Eight legs, four AA cells (up to 14.5 x 50.5 mm) and a control board all meet in the lower half of a figure's belly box. The origin is on its split with the upper half, x sideways, y rearward. Leg plugs, 34 mm high, 24 mm wide and 37 mm long, lie on the split with shoulders at x ±60, ±82, ±86, ±75 and y −52, −10, 38, 85, turned −42, −12, 8 and 24° toward the rear. Each has a groove 1.5 mm deep, 30.5 mm in, and an 8 mm long key on its rear flank, 5, 3.8, 2.6 or 1.4 mm proud and reaching 5.5, 7, 8.5 or 10 mm down. Legs load their roots with 7 N m, yet come out by hand. The board, 64 x 60 mm, is centred at y 84, its underside 8.1 mm down, with its sockets facing rearward at x −14 and 15 and a slide switch between them at x 1. A microphone, 6 mm across and 5.2 mm high, hangs under it at x 24, y 92. A 2 mm door with two tabs and one screw shuts the cells in from below. Rain runs in along the legs; 20,000 are made yearly.

Everything here opens up or down, so one injection moulding in ABS with 3 mm walls does it without side cores. The plugs lie in half-ovals in the outer wall and in an inner wall 25 mm in from the hub's face, which takes the plug's end when a foot is pushed up.

Beside each plug two posts rise 21 mm from the floor and snap 0.6 mm into its groove. Their 45° flanks let a hand pull the leg out. Notches with 0.4 mm of play match each key, so only the right leg enters.

The battery bay is open below, 60.4 x 59.6 mm at its mouth. Its roof carries the contacts' pillars, and four more pillars hold the board. The cells alternate, and one put in backwards still meets its contacts and can leak or burst. So plus and minus signs, 6 mm wide, are sunk 0.3 mm into the underside of the bay's roof to show which way each lies: plus forward at x −22.2 and 7.4, rearward at x −7.4 and 22.2. Ten wells take the closing screws from below, and a 1.5 mm lip centres the upper half.

Rain leaves by a 5 mm drain under each plug and three in the middle. Dams 8 mm high keep it from the openings in the bay's side.

CAD program (build123d, mm):

```python
"""Lower hub."""

import math
from functools import cache
from itertools import pairwise
from build123d import *

SOCKET_Z = 117  # height above the ground of the plugs' axes and the hub's split, which is z 0 in this program
BELLY_Z = 139  # height above the ground of the upper half's flat top
SOCKETS = [(60, -52, -42, 12), (82, -10, -12, -1), (86, 38, 8, -13), (75, 85, 24, -10)]
PLUG_HIGH, PLUG_WIDE = 34, 24
KEYS = [(5.5, 5), (7, 3.8), (8.5, 2.6), (10, 1.4)]
KEY_L, KEY_DRAFT, KEY_PLAY = 8, 15, 0.4
SCREW_PASS = 3.5
SCREW_CORE = 2.4
SHORT_SCREW, LONG_SCREW = 6.5, 13
BOSS_D, BOSS_DRAFT, ROOT_FILLET = 7, 0.6, 0.8
FLANGE_T = 3
DRAIN_D = 5
HUB_FRONT, HUB_REAR, HUB_CORNER, HUB_DRAFT = -70, 118, 12, 3
HUB_TOP, HUB_BOTTOM = BELLY_Z - SOCKET_Z, -24
HUB_TOP_EDGE, HUB_BOTTOM_EDGE = 4, 6
HUB_WALL = FLANGE_T
LIP_W = 1.3
LIP_H = 1.5
PLUG_PLAY, SHOULDER_PLAY = 0.25, 0.1
PLUG_SEAT = 0.2  # the outer port lies so much low and the inner so much high, so that a loaded leg has no play to take up
LINTEL_DEPTH = 5.5
CRADLE_DEPTH, CRADLE_T = 25, 2.3  # the inner wall that carries the plugs' ends
POST_BARB = 0.6
POST_OUTLINE = [(28.9, -POST_BARB), (31.2, -POST_BARB), (33, 1.2), (33, 2), (29.5, 2), (28.9, 1.4)]
HUB_RIBS = [(36, -58, -42), (64, -26.5, -27), (73, 14, -2), (68.5, 61, 16), (53.5, 99, 24)]
HUB_SCREWS = [(side * x, y) for side in (1, -1) for x, y, _ in HUB_RIBS]
RIB_T, RIB_INWARD, CRADLE_END = 2.4, 11.2, 23
WELL_D, WELL_WALL, WELL_TOP = 6.6, 1.8, 5
REAR_PORTS_W = 42
PLUG_DRAIN, HUB_DRAINS, DAM_H = 13, [(0, -48), (0, 49), (0, 104)], 8
CELL_L = 50.3
CELL_PITCH = 14.8
CELL_XS = [CELL_PITCH * (k - 1.5) for k in range(4)]
CELL_Z, BAY_Y, BAY_WALL, BAY_DRAFT = -14.5, 8, 2, 3
BAY_W, BAY_L, BAY_ROOF = 4 * CELL_PITCH + 1.2, CELL_L + 9.3, CELL_Z + CELL_PITCH / 2  # at its mouth
DOOR_T = 2
DOOR_LEDGE = 1.5
DOOR_SCREW_X = -39.5
DOOR_EAR_D = 11
NAIL_GAP = 1.5
TAB_W = 10
TAB_YS = (-17, 17)
TAB_LEDGE = 2.4
CONTACT_Z = 1
FINGER_W = 7
FOOT_FRONT = 6.3
BRIDGES = [(-CELL_PITCH, 1), (0, -1), (CELL_PITCH, 1)]
TERMINALS = [(CELL_XS[0], -1), (CELL_XS[3], -1)]
PLUS_ENDS = (-1, 1, -1, 1)  # the end of the bay at which each cell has its plus: 1 is the rear
SIGN_L, SIGN_W, SIGN_DEPTH, SIGN_Y = 6, 1.2, 0.3, 11  # the last is from the middle of the bay, clear of the contacts' screws, whose holes reach into the roof
BOARD_T = 1.6
CONTROL_L = 60
CONTROL_Y = 84
CONTROL_SCREWS = [(x, y) for x in (-27, 27) for y in (-25, 22.5)]
DC_AXIS = 6.5
DC_FRONT = 13.7
JACK_PLUG_D = 10
MIC_D = 6
MIC_H = 5.2
MIC_HOLE = 4
CONTROL_Z = -DC_AXIS - BOARD_T  # puts the power socket on the hub's split
DC_AT = Location((-14, CONTROL_L / 2 + 0.5 - DC_FRONT, BOARD_T), 180)
SWITCH_AT = Location((1, CONTROL_L / 2 - 2.5, BOARD_T), 180)
JACK_AT = Location((15, CONTROL_L / 2, BOARD_T), 180)
MIC_AT = Location((24, 8, 0), (180, 0, 0))


def socket_planes():
    """The eight sockets in the hub: z out along the plug, y up."""
    return [Plane((side * x, y, 0), x_dir=(-math.sin(turn), side * math.cos(turn), 0), z_dir=(side * math.cos(turn), math.sin(turn), 0))
            for side in (1, -1) for x, y, turn in ((x, y, math.radians(heading)) for x, y, heading, _ in SOCKETS)]


def contact_place(x, end):
    return Location((x, BAY_Y + end * (CELL_L / 2 - FOOT_FRONT), CONTACT_Z), 90 - 90 * end)


def on_control(place):
    """Where something on the control board lies in the hub."""
    return (Pos(0, CONTROL_Y, CONTROL_Z) * place).position


def key_flank(number, play=0):
    """The outer and the lower side of a plug's key, from above: to the rear, and up."""
    (down, proud), slope = KEYS[number], math.tan(math.radians(KEY_DRAFT))
    out = PLUG_WIDE / 2 + proud + play
    return [(out, -KEY_PLAY - proud * slope), (out, -down - play), (PLUG_WIDE / 2 - 3, -down - play - (proud + 3) * slope)]


def boss(x, y, foot, top, d=BOSS_D):
    """A drafted round from its foot to its top, where it is d across. It may hang down."""
    high = abs(top - foot)
    return Solid.make_cone(d / 2 + high * math.tan(math.radians(BOSS_DRAFT)), d / 2, high, Plane((x, y, foot), z_dir=(0, 0, top - foot)))


def stud(x, y, foot, top, d=BOSS_D):
    """A screw boss that is rounded into the wall at its foot."""
    high = abs(top - foot)
    root = d / 2 + high * math.tan(math.radians(BOSS_DRAFT))
    with BuildPart() as part:
        with BuildSketch(Plane.XZ):
            with BuildLine():
                Polyline((root + ROOT_FILLET, 0), (0, 0), (0, high), (d / 2, high), (root, ROOT_FILLET))
                RadiusArc((root, ROOT_FILLET), (root + ROOT_FILLET, 0), -1.2 * ROOT_FILLET)
            make_face()
        revolve()
    return Plane((x, y, foot), z_dir=(0, 0, top - foot)) * part.part


def bore(x, y, start, end, d):
    return Solid.make_cylinder(d / 2, abs(end - start), Plane((x, y, start), z_dir=(0, 0, end - start)))


def screw_core(x, y, mouth, end):
    """The drafted hole in which a screw cuts its thread."""
    return boss(x, y, mouth, end, SCREW_CORE - 2 * abs(end - mouth) * math.tan(math.radians(BOSS_DRAFT)))


def hub_corners(inside):
    """The corners of the hub's left side from front to rear, so far inside its outline. Each socket has a facet square to its plug."""
    facets = [(0, HUB_FRONT, -90), *(row[:3] for row in SOCKETS), (0, HUB_REAR, 90)]
    lines = [(math.cos(turn), math.sin(turn), x * math.cos(turn) + y * math.sin(turn) - inside - SHOULDER_PLAY) for x, y, turn in ((x, y, math.radians(h)) for x, y, h in facets)]
    return [((c * e - f * b) / (a * e - d * b), (a * f - d * c) / (a * e - d * b)) for (a, b, c), (d, e, f) in pairwise(lines)]


def hub_outline(inside=0):
    left = hub_corners(inside)
    with BuildSketch() as outline:
        Polygon(*left, *[(-x, y) for x, y in left[::-1]], align=None)
        fillet(outline.vertices(), HUB_CORNER - inside)
    return outline.face()


@cache
def hub_body(way, wall=0):
    """The upper (1) or the lower (-1) half as a solid, or with a wall, the room in it."""
    high, edge = (HUB_TOP, HUB_TOP_EDGE) if way > 0 else (-HUB_BOTTOM, HUB_BOTTOM_EDGE)
    outline = hub_outline(wall)
    with BuildPart() as body:
        extrude(outline, amount=high - wall, taper=HUB_DRAFT)
        fillet(body.edges().group_by(Axis.Z)[-1], edge - wall)
        if way < 0:
            mirror(about=Plane.XY, mode=Mode.REPLACE)
    return body.part


def hub_ports():
    """All that passes the hub's walls at the split: plugs, sockets and switch."""
    rear, flare, flat, side = Plane.XZ.offset(-HUB_REAR - 1), 0.2, (PLUG_HIGH - PLUG_WIDE) / 2, PLUG_WIDE / 2 + PLUG_PLAY
    with BuildPart() as ports:
        for start, length, lift in ((1, LINTEL_DEPTH + 2, -PLUG_SEAT), (CRADLE_T - CRADLE_DEPTH, 2 * CRADLE_T, PLUG_SEAT)):
            with BuildSketch(*[plane.offset(start) for plane in socket_planes()]):
                with BuildLine():
                    for way in (1, -1):
                        Polyline((way * side, lift + flat), (way * (side + 0.1), 0), (way * side, lift - flat))
                        ThreePointArc((side, lift + way * flat), (0, lift + way * (flat + side)), (-side, lift + way * flat))
                make_face()
            extrude(amount=-length)
        with BuildSketch(rear):
            with Locations((on_control(DC_AT).X, 0)):
                Circle(5.5)
            for place, wide, deep in ((SWITCH_AT, 7, 5.6), (JACK_AT, JACK_PLUG_D, JACK_PLUG_D - 1)):
                x = on_control(place).X
                Polygon((x - wide / 2, -deep), (x + wide / 2, -deep), (x + wide / 2 + flare, 0), (x + wide / 2, 1), (x - wide / 2, 1), (x - wide / 2 - flare, 0), align=None)
        extrude(amount=HUB_WALL + 2)
    return ports.part


def key_notches():
    """In the lower half's wall, behind each plug."""
    with BuildPart() as notches:
        for number, plane in enumerate(socket_planes()[:len(SOCKETS)]):
            _, outer, inner = key_flank(number, KEY_PLAY)
            with BuildSketch(plane.offset(1)):
                Polygon((inner[0], 0), (outer[0] + 0.2, 0), outer, inner, align=None)
            extrude(amount=KEY_L + 2, dir=-plane.z_dir)
        mirror(about=Plane.YZ)
    return notches.part


def hub_lip():
    """The tongue on the lower half that centres the upper one. It stops short of the ports."""
    outer, inner = hub_outline(HUB_WALL - LIP_W), hub_outline(HUB_WALL)
    gaps = [(Location(plane.origin, Vector(1, 0).get_signed_angle(plane.x_dir, Vector(0, 0, 1))), PLUG_WIDE + 2 * proud) for plane, (_, proud) in zip(socket_planes(), 2 * KEYS)]
    with BuildSketch() as lip:
        add(outer)
        add(inner, mode=Mode.SUBTRACT)
        for place, wide in [*gaps, (Pos(0, HUB_REAR), REAR_PORTS_W)]:
            with Locations(place):
                Rectangle(wide + 3, 10, mode=Mode.SUBTRACT)
    return lip.sketch


def hub_cradles(foot):
    """The inner wall on each side, from the floor or the ceiling to the split."""
    corners = hub_corners(CRADLE_DEPTH)
    ends = [tuple(plane.from_local_coords((way * CRADLE_END, 0, -CRADLE_DEPTH - SHOULDER_PLAY)))[:2] for plane, way in ((socket_planes()[0], -1), (socket_planes()[3], 1))]
    with BuildPart() as walls:
        with BuildSketch(Plane.XY.offset(foot)):
            with BuildLine():
                FilletPolyline(ends[0], *corners[1:-1], ends[1], radius=8)
                offset(amount=CRADLE_T / 2)
            make_face()
            mirror(about=Plane.YZ)
        extrude(amount=-foot, taper=BOSS_DRAFT)
    return walls.part


def hub_ribs(way, foot, top):
    """The ribs of the upper (1) or the lower (-1) half, from its ceiling or floor."""
    within = hub_body(way, HUB_WALL / 2)
    with BuildPart() as ribs:
        with BuildSketch(Plane.XY.offset(foot)):
            with Locations(*[Location((x, y, 0), heading) * Pos(-RIB_INWARD, 0) for x, y, heading in HUB_RIBS]):
                Rectangle(CRADLE_DEPTH + HUB_WALL, RIB_T, align=(Align.MIN, Align.CENTER))
            mirror(about=Plane.YZ)
        extrude(amount=abs(top - foot), dir=(0, 0, -way), taper=BOSS_DRAFT)
        add(within, mode=Mode.INTERSECT)
    return ribs.part


def hub_posts(floor):
    """The springy post on each side of every plug."""
    with BuildPart() as pair:
        with BuildSketch(Plane.XY.offset(floor)):
            Polygon(*[(-depth, PLUG_WIDE / 2 + aside) for depth, aside in POST_OUTLINE][::-1], align=None)
            offset(amount=-floor * math.tan(math.radians(BOSS_DRAFT)), kind=Kind.INTERSECTION)
        extrude(amount=-floor, dir=(0, 0, 1), taper=BOSS_DRAFT)
        fillet(pair.edges().filter_by(lambda edge: edge.length > -floor / 2), 0.3)
        mirror(about=Plane.XZ)
    return [Plane(plane.origin, x_dir=plane.z_dir, z_dir=(0, 0, 1)) * pair.part for plane in socket_planes()]


def door_outline(larger=0, nail=0):
    """The door's recess, from the middle of the bay, with room for a fingernail beyond its ear."""
    with BuildSketch() as outline:
        with Locations((-DOOR_LEDGE / 2, 0)):
            Rectangle(BAY_W + DOOR_LEDGE, BAY_L + 2 * DOOR_LEDGE)
        with Locations((DOOR_SCREW_X + (DOOR_EAR_D - nail) / 2, 0)):
            SlotOverall(2 * DOOR_EAR_D + nail, DOOR_EAR_D)
        fillet(outline.vertices().filter_by(lambda corner: abs(corner.Y) > DOOR_EAR_D), 1)
        offset(amount=larger)
    return outline.face()


def bay(wall=0):
    with BuildPart() as box:
        with BuildSketch(Plane((0, BAY_Y, HUB_BOTTOM + DOOR_T))):
            RectangleRounded(BAY_W + 2 * wall - 0.05, BAY_L + 2 * wall, 2 + wall)
        extrude(amount=BAY_ROOF + wall - HUB_BOTTOM - DOOR_T, taper=BAY_DRAFT)
    return box.part


@cache
def hub_underside():
    """The hollows that are open to the lower half's underside."""
    recess, room, mic = Pos(0, BAY_Y, HUB_BOTTOM) * door_outline(nail=NAIL_GAP), bay(), on_control(MIC_AT)
    drains = HUB_DRAINS + [tuple(plane.offset(-PLUG_DRAIN).origin)[:2] for plane in socket_planes()]
    with BuildPart() as hollows:
        extrude(recess, amount=DOOR_T, dir=(0, 0, 1))
        add(room)
        add([boss(x, y, HUB_BOTTOM, WELL_TOP - HUB_WALL, WELL_D) for x, y in HUB_SCREWS])
        add([bore(x, y, WELL_TOP - HUB_WALL, WELL_TOP, SCREW_PASS) for x, y in HUB_SCREWS])
        add(screw_core(DOOR_SCREW_X, BAY_Y, HUB_BOTTOM + DOOR_T, HUB_BOTTOM + LONG_SCREW + 1))
        add(bore(mic.X, mic.Y, HUB_BOTTOM, HUB_BOTTOM + HUB_WALL, MIC_HOLE))
        add([bore(x, y, HUB_BOTTOM, HUB_BOTTOM + HUB_WALL, DRAIN_D) for x, y in drains])
    return hollows.part


def tab_windows(wall=0):
    """Where the door's tabs pass the bay's side, from the middle of the bay; or with a wall, the dams round them."""
    with BuildSketch() as windows:
        with Locations(*[(BAY_W / 2 + 2 + wall, y) for y in TAB_YS]):
            Rectangle(7, TAB_W + 1 + 2 * wall)
    return windows.sketch


def bay_windows():
    """Through the roof for the contacts' fingers, and down the side for the door's tabs."""
    tabs = Pos(0, BAY_Y, HUB_BOTTOM + TAB_LEDGE) * tab_windows()
    with BuildPart() as windows:
        with BuildSketch(Plane((0, BAY_Y, BAY_ROOF + BAY_WALL))):
            with Locations(*[(x, end * (CELL_L / 2 + 1.4)) for x in CELL_XS for end in (1, -1)]):
                RectangleRounded(FINGER_W + 1, 4.2, 0.5)
        extrude(amount=-BAY_WALL)
        extrude(tabs, amount=BAY_ROOF + BAY_WALL - HUB_BOTTOM - TAB_LEDGE, taper=-3)
    return windows.part


def cell_signs():
    """The plus and minus of each cell, sunk into the underside of the bay's roof."""
    with BuildPart() as signs:
        with BuildSketch(Plane((0, BAY_Y, BAY_ROOF - 1))):
            for x, end in zip(CELL_XS, PLUS_ENDS):
                with Locations((x, SIGN_Y), (x, -SIGN_Y)):
                    Rectangle(SIGN_L, SIGN_W)
                with Locations((x, end * SIGN_Y)):
                    Rectangle(SIGN_W, SIGN_L)
        extrude(amount=1 + SIGN_DEPTH)
    return signs.part


@cache
def make_lower_hub():
    floor, mic = HUB_BOTTOM + HUB_WALL, on_control(MIC_AT)
    lip, rim, inside = hub_lip(), Pos(0, BAY_Y, floor) * door_outline(HUB_WALL, NAIL_GAP), [hub_cradles(floor), bay(BAY_WALL), *hub_posts(floor)]
    ribs, dams = hub_ribs(-1, floor - 0.5, -0.5), Pos(0, BAY_Y, floor) * tab_windows(BAY_WALL + 0.3)
    cuts = [hub_ports(), key_notches(), hub_underside(), bay_windows(), cell_signs()]
    with BuildPart() as hub:
        add(hub_body(-1))
        add(hub_body(-1, HUB_WALL), mode=Mode.SUBTRACT)
        extrude(lip, amount=LIP_H, dir=(0, 0, 1))
        extrude(rim, amount=DOOR_T, dir=(0, 0, 1))
        extrude(dams, amount=DAM_H, taper=1)
        add(inside)
        add([stud(x, y, floor, WELL_TOP, WELL_D + 2 * WELL_WALL) for x, y in HUB_SCREWS])
        add(ribs)
        add(boss(DOOR_SCREW_X, BAY_Y, floor, HUB_BOTTOM + LONG_SCREW + 1))
        add(boss(mic.X, mic.Y, floor, mic.Z - MIC_H / 2, MIC_D + 3.6))
        add(boss(mic.X, mic.Y, mic.Z - MIC_H / 2, floor, MIC_D + 0.5), mode=Mode.SUBTRACT)
        for x, y in CONTROL_SCREWS:
            add(stud(x, CONTROL_Y + y, floor, CONTROL_Z))
            add(screw_core(x, CONTROL_Y + y, CONTROL_Z, floor), mode=Mode.SUBTRACT)
        for x, y, z in (contact_place(*contact).position for contact in BRIDGES + TERMINALS):
            add(stud(x, y, BAY_ROOF + BAY_WALL, z))
            add(screw_core(x, y, z, z - SHORT_SCREW - 0.2), mode=Mode.SUBTRACT)
        add(cuts, mode=Mode.SUBTRACT)
    return hub.part


result = make_lower_hub()
```
